Each long edge of a rover's deck gets a bright strip that marks the vehicle's side and shields the deck's cut edge from hands. Dimensions run from the vehicle's centre plane and mid-length, heights from the deck's top.

The deck is 5 mm steel, with its edge at 392 mm. Payload seats, 27 mm across, stand 241.5 mm out and rise 6 mm; flat loads rest on them and may cover the whole deck. Below the deck, a side box has its long face at 390 mm and its corners cut at 45 degrees, from 583 mm along to 680 mm. A light panel starts 11 mm below the deck's top.

The strip sees sun, rain and scuffing, and must be replaceable. We need 80 a year.

Everything has to stay under the loads, 6 mm above the deck. A 2 mm sheet with M5 button heads ends at 4.75 mm.

Aluminium 5052 folds well and won't rust where the paint is scuffed. The strip is laser cut, folded once and powder coated.

Its inner edge lies at 258 mm, 3 mm outside the payload seats. At the outside the sheet bends down by 45 degrees, just past the deck's edge. The lip drops 10 mm, which hides the 5 mm plate and stops 1 mm above the light panel. A sloping lip also leaves no square corner along the side for a hand or a strap. At both ends, though, a lip cut off square would stand 13 mm out from the deck's edge, with a sharp lower corner that can cut a hand or catch a strap. These two corners are therefore rounded to a radius of 10 mm in the flat blank, and the rounding ends 3 mm short of the bend. All cut edges are broken by 0.4 mm before coating; the model draws them square.

The strip is 1,336 mm long. Its ends follow the 45-degree line of the side box, and the lip runs only along the straight part, 1,166 mm, so one bend is enough. Eleven screw holes in staggered rows hold it flat.

CAD program (CadQuery, mm):

```python
"""Edge strip."""

import math

import cadquery as cq

SKIN = 2
PASS = {3: 3.4, 4: 4.5, 5: 5.5, 6: 6.6, 8: 9, 12: 13.5, 16: 17.5}  # clearance holes
DECK_Y = 392
STRIP_IN, STRIP_X, STRIP_R, STRIP_LIP, STRIP_PITCH = 258, 668, 30, 10, 305
LIP_R = 10  # on the lip's lower corners, cut in the flat blank
STRIP_HOLES = [*[(k * STRIP_PITCH, 272) for k in range(-2, 3)], *[((k + 0.5) * STRIP_PITCH, 372) for k in range(-2, 2)], (622, 333), (-622, 333)]
BOX_X, BOX_Y, BOX_CORNER = 680, 390, 97


def both_ways(*half):
    """The corners of an outline, or of a line, that is symmetric about its y axis."""
    return [*half, *[(-x, y) for x, y in reversed(half)]]


bend, drop = DECK_Y + SKIN, STRIP_LIP
slant = BOX_X + BOX_Y - BOX_CORNER  # the ends follow the side box's corner
outer_bend = bend + SKIN * math.tan(math.radians(22.5))
step = SKIN / math.sqrt(2)  # the lip's thickness, along y and z

# The bent sheet, with radius SKIN inside the bend
sheet = (
    cq.Workplane("YZ")
    .polyline([
        (STRIP_IN, 0),
        (bend, 0),
        (bend + drop, -drop),
        (bend + drop + step, -drop + step),
        (outer_bend, SKIN),
        (STRIP_IN, SKIN),
    ])
    .close()
    .extrude(STRIP_X, both=True)
    .edges(cq.selectors.NearestToPointSelector((0, bend, 0)))
    .fillet(SKIN)
    .edges(cq.selectors.NearestToPointSelector((0, outer_bend, SKIN)))
    .fillet(2 * SKIN)
)

# The outline and holes, seen from above
plan = (
    cq.Workplane("XY")
    .polyline(both_ways(
        (STRIP_X, STRIP_IN),
        (STRIP_X, slant - STRIP_X),
        (slant - BOX_Y, BOX_Y),
        (slant - BOX_Y, bend + 2 * drop),
    ))
    .close()
    .pushPoints(STRIP_HOLES)
    .circle(PASS[5] / 2)
    .extrude(2 * drop, both=True)
    .edges("|Z")
    .edges(">X or <X")
    .fillet(STRIP_R)
)

strip = sheet.intersect(plan)
strip = strip.edges("|(0,1,1)").fillet(LIP_R)  # the edges through the lip's thickness
# All cut edges are broken by 0.4 before coating, and drawn square

result = strip
```
